Needed: 20,000 wheels a year for the third gear of a servo, each fixed for life on its own pinion. Heights count upward from the pinion's shoulder.

- Own pinion: 11 teeth, module 0.5, 20°, shift +0.4, thinned by 0.01 mm. Above the shoulder its tips are ground to 5.9 mm for 2.2 mm.
- Driving pinion: 10 teeth, module 0.4, 20°, shift +0.4, thinned by 0.012 mm, 9 mm away, from −0.4 to 2.4 mm.
- Backlash in that mesh: 0.04 mm.
- Opposite the driver, 10.75 mm away, stands a shaft 6.6 mm across. A gear on it ends at −0.35 mm, and a bearing begins at 2.65 mm.
- Torque: 0.8 N·m at stall, passed to its pinion without slip.
- It runs in grease.

Centres of 9 mm at module 0.4 make 45 teeth in all, so the wheel has 35, with a shift of −0.4 to match its driver. Its tips are then 14.48 mm across and pass the neighbouring shaft with 0.2 mm to spare.

The teeth carry 0.8 / 0.007 ≈ 114 N. Over a 2.2 mm face that is 114 / (2.2 × 0.4) = 130 N/mm², or roughly 350 MPa with a tooth-form factor of 2.7, so I choose 16MnCr5 and case-harden it.

A plain round press fit on stub teeth would rely on friction alone. The hole is therefore broached to the pinion's own tooth shape, from a 5.2 mm bore. It grips the ground tips with 0.015 mm of interference, which centres the wheel, while the flanks fit size for size and take the torque. The wheel is as thick as the seat is long. I thin its teeth by 0.028 mm for the backlash, since they are wide at the tip.

The model, in build123d:

```python
"""Third wheel."""

import math
from collections import namedtuple
from functools import cache
from build123d import *

Gear = namedtuple("Gear", "module teeth shift thinning")
SHIFT, PRESSURE_ANGLE = 0.4, 20
THIRD_WHEEL = Gear(0.4, 35, -SHIFT, 0.028)
THIRD_PINION = Gear(0.5, 11, SHIFT, 0.01)
THIRD_FACE = 2.2
THIRD_SEAT_D = 5.9
THIRD_PILOT_D = 5.2
SEAT_PRESS = 0.015


def polar(r, degrees):
    return (r * math.cos(math.radians(degrees)), r * math.sin(math.radians(degrees)))


def tip_d(gear):
    return gear.module * (gear.teeth + 2 + 2 * gear.shift)


def teeth(gear, tip=None, root=None):
    """An involute spur gear's outline, with a tooth on +X."""
    angle, pitch_r = math.radians(PRESSURE_ANGLE), gear.module * gear.teeth / 2
    base_r, tip_r = pitch_r * math.cos(angle), (tip or tip_d(gear)) / 2
    root_r = root / 2 if root else pitch_r - gear.module * (1.25 - gear.shift)
    thick = gear.module * (math.pi / 2 + 2 * gear.shift * math.tan(angle)) - gear.thinning

    def half(r):
        at = math.acos(min(1, base_r / r))
        return math.degrees(thick / 2 / pitch_r + math.tan(angle) - angle - math.tan(at) + at)

    foot, step, edges = max(base_r, root_r + (0 if root else 0.45 * gear.module)), 360 / gear.teeth, []
    flank = (foot, (foot + tip_r) / 2, tip_r)
    for middle in (k * step for k in range(gear.teeth)):
        edges += [Edge.make_three_point_arc(*(polar(r, middle + side * half(r)) for r in flank)) for side in (-1, 1)]
        edges.append(Edge.make_three_point_arc(*(polar(tip_r, middle + side * half(tip_r)) for side in (-1, 0, 1))))
        edges.append(Edge.make_three_point_arc(polar(foot, middle + half(foot)), polar(root_r, middle + step / 2), polar(foot, middle + step - half(foot))))
    face = Face(Wire(edges))
    return face if face.normal_at().Z > 0 else -face


def seat_hole(pinion, seat_d, pilot_d):
    """The broached hole that grips a pinion's stub teeth by their tips; the flanks fit size for size, and key it."""
    return teeth(pinion, seat_d - SEAT_PRESS, pilot_d)


def wheel(gear, face, hole):
    with BuildPart() as part:
        extrude(teeth(gear), face)
        extrude(hole, face, mode=Mode.SUBTRACT)
    return part.part


@cache
def make_third_wheel():
    return wheel(THIRD_WHEEL, THIRD_FACE, seat_hole(THIRD_PINION, THIRD_SEAT_D, THIRD_PILOT_D))


result = make_third_wheel()
```
